Between a robot's forearm servo and its reducer goes one adapter, which also closes the reducer's grease room.

- Reducer: flange Ø212 with twelve M8 screws on a 196 mm circle. Its case end, Ø176, stands 3 mm proud of the flange and carries an O-ring of 165 × 2 mm. The grease room inside is Ø144.
- Servo: 130 mm square, 11 kg, pilot Ø110 × 5 mm, four M8 on a 145 mm circle, turned 57° from the reducer's first screw.
- The servo's face may stand 20 to 30 mm off the reducer's flange.
- A Ø35 gear hub turns in the middle at up to 3,000 rpm, sealed by a 35 × 52 × 7 mm lip seal.
- Grease must be filled and drained from outside.
- Motor torque up to 22 N m.
- 300 needed yearly.

Nearly all the surfaces share one axis, so this is a lathe job: a disc of C45, Ø216 × 22 mm, from a sawn slug. A casting would need a pattern and save little on so flat a piece.

The thickness is a stack of seats. From the motor's side come 6 mm for the pilot, 10 mm for the seal's bore and a 3 mm lip that the seal rests on. The last 3 mm is the Ø176 recess that fits over the reducer's case end and centres the plate.

The twelve screw heads sink flush into counterbores 8 mm deep. The motor's own threads are blind, which keeps grease from creeping up them.

Two M8 ports stand opposite each other, one to fill and one to drain or vent. Under each, an Ø24 pocket 3 mm deep leads past the end of the case into the grease room.

CAD program (OpenSCAD, mm):

```openscad
// J3 motor plate.

$fn = 96;

eps = 0.01;
lead_in = 0.5;
drill_point = 140;

// M8 screws
m8 = 8;
m8_pitch = 1.25;
m8_core = 6.8;
m8_clear = 9;
m8_counterbore = 14;

input_seal_od = 52;
servo_pilot = 110;
servo_pcd = 145;
unit_case = 176;
ring_pcd = 196;
j3_motor_angle = 57;

j3_plate_d = 216;
j3_plate_t = 22;
j3_port_angle = -30;
port_pcd = 152;
channel_pcd = 136;
grease_channel = [24, 3];  // diameter, depth
case_recess = 3;
shaft_bore = 40;
seal_floor = 6;
pilot_floor = 16;

module circle_of(count, pcd, start = 0) {
    for (k = [0 : count - 1])
        rotate([0, 0, start + 360 * k / count])
            translate([pcd / 2, 0, 0])
                children();
}

// The turned plate, with its square outside corners chamfered.
module plate() {
    case_r = unit_case / 2;
    rim_r = j3_plate_d / 2;
    pilot_r = servo_pilot / 2;
    seal_r = input_seal_od / 2;
    bore_r = shaft_bore / 2;
    c = lead_in;

    rotate_extrude($fn = 360)
        polygon([
            [case_r, c], [case_r + c, 0],
            [rim_r - c, 0], [rim_r, c],
            [rim_r, j3_plate_t - c], [rim_r - c, j3_plate_t],
            [pilot_r + c, j3_plate_t], [pilot_r, j3_plate_t - c],
            [pilot_r, pilot_floor],
            [seal_r + c, pilot_floor], [seal_r, pilot_floor - c],
            [seal_r, seal_floor],
            [bore_r + c, seal_floor], [bore_r, seal_floor - c],
            [bore_r, case_recess + c], [bore_r + c, case_recess],
            [case_r, case_recess]
        ]);
}

// Counterbored clearance hole, down from z = 0.
module cleared(through, sunk) {
    translate([0, 0, -through - 1])
        cylinder(d = m8_clear, h = through + 2);
    translate([0, 0, -sunk])
        cylinder(d = m8_counterbore, h = sunk + 1);
}

// Blind tapped hole with its drill point, down from z = 0.
module tapped(length) {
    depth = length + 3 * m8_pitch;
    rotate_extrude()
        polygon([
            [0, 1], [m8 / 2, 1],
            [m8 / 2, -length], [m8_core / 2, -length],
            [m8_core / 2, -depth],
            [0, -depth - m8_core / 2 / tan(drill_point / 2)]
        ]);
}

difference() {
    plate();

    // Grease channels
    circle_of(2, channel_pcd, j3_port_angle)
        translate([0, 0, case_recess - 1])
            cylinder(d = grease_channel[0], h = grease_channel[1] + 1, $fn = 360);

    // Ring screws
    translate([0, 0, j3_plate_t])
        circle_of(12, ring_pcd)
            cleared(j3_plate_t, 8);

    // Motor screws
    translate([0, 0, j3_plate_t])
        circle_of(4, servo_pcd, 45 + j3_motor_angle)
            tapped(13);

    // Grease ports, each with a flat where it meets the side of its channel
    circle_of(2, port_pcd, j3_port_angle)
        rotate([0, 0, 180 / $fn])
            translate([0, 0, -eps])
                cylinder(d = m8, h = j3_plate_t + 2 * eps);
}
```
